A heat exchanger of up to 2.5 kg hangs from a plastic lid, up to 10 mm thick, by two of these nuts, each clamping the lid round a 56 mm hole against a 64 mm shoulder below; 2,000 are needed a year, and acid fumes reach them. Heights are from that shoulder: the connector has a 55.5 mm register up to 3 mm, a machined M55 × 2 thread from 7 to 27 mm, a weld at 34 mm on a 50 mm diameter with a bead 1 mm proud, a cone from 50 mm across at 38 to 34 mm across at 58, and spanner flats from 83 mm that must stay free with the thickest lid. The heights above the weld are those before welding, which lowers them by 1 mm. The nut must pass over a 37 mm fitting already in place, and be tightened from above.

PTFE stands the fumes and turns easily on the thread. It can't be melt-moulded, so the collar is turned from sintered tube, which also saves boring out the middle.

The thread is 25 mm long and starts 4 mm above the seat. On a 10 mm lid it still engages 13 mm. The seat is 3.7 mm wide, or 694 mm², so each kN of clamping puts 1.4 MPa on the lid.

The thread itself passes the weld bead, which is 52 mm across. Above it, a relief and an inner cone clear the connector's cone. The 38 mm bore passes the 37 mm fitting. At 72 mm long, the collar ends at 82 mm with the thickest lid, just where the flats begin once welding has lowered them by 1 mm, so they stay free.

A spanner on the outside would need room across the lid, so the end face has four 4 mm holes, 7 mm deep, for a pin spanner.

The part in CadQuery (millimetres):

```python
"""Collar, built with its seat at 0. Each _Z counts from 20 mm below the connector's shoulder."""

import cadquery as cq

PANEL_HOLE = 56
BARREL_D = PANEL_HOLE + 8
SHOULDER_Z = 20
BARREL_ROUND = 6
REGISTER_Z = 23
PANEL_THREAD = 55
PITCH = 2
COLLAR_CONE_Z, COLLAR_END_Z, COLLAR_END_D = 83, 92, 50
COLLAR_BORE = 38  # passes over the 37 mm fitting
RECESS_D, RECESS_Z = PANEL_HOLE, REGISTER_Z + 1  # clears the register
RELIEF_D, RELIEF_Z, COLLAR_ROOM_Z, COLLAR_LIP_Z = 55.4, 49, 59, 80  # room for the weld's bead and the connector's cone
PIN_HOLES, PIN_D, PIN_DEPTH, PIN_CIRCLE = 4, 4, 7, 45.5  # in the end face, for a pin spanner
SEAM = 0.3

collar = (
    cq.Workplane("XZ", origin=(0, 0, -SHOULDER_Z))
    .polyline([
        (RECESS_D / 2, SHOULDER_Z), (BARREL_D / 2, SHOULDER_Z), (BARREL_D / 2, COLLAR_CONE_Z),
        (COLLAR_END_D / 2, COLLAR_END_Z), (COLLAR_BORE / 2, COLLAR_END_Z), (COLLAR_BORE / 2, COLLAR_LIP_Z),
        (PANEL_THREAD / 2 - PITCH / 2, COLLAR_ROOM_Z), (RELIEF_D / 2, COLLAR_ROOM_Z), (RELIEF_D / 2, RELIEF_Z),
        (PANEL_THREAD / 2, RELIEF_Z), (PANEL_THREAD / 2, RECESS_Z), (RECESS_D / 2, RECESS_Z),
    ])
    .close()
    .revolve(360, (0, 0, 0), (0, 1, 0))
)
collar = collar.edges(cq.selectors.RadiusNthSelector(-1)).edges(">Z").fillet(BARREL_ROUND)
collar = collar.edges(cq.selectors.RadiusNthSelector(-1)).edges("<Z").chamfer(SEAM)
collar = (
    collar.faces(">Z").workplane(origin=(0, 0, 0))
    .polarArray(PIN_CIRCLE / 2, 0, 360, PIN_HOLES)
    .hole(PIN_D, PIN_DEPTH)
)

result = collar
```
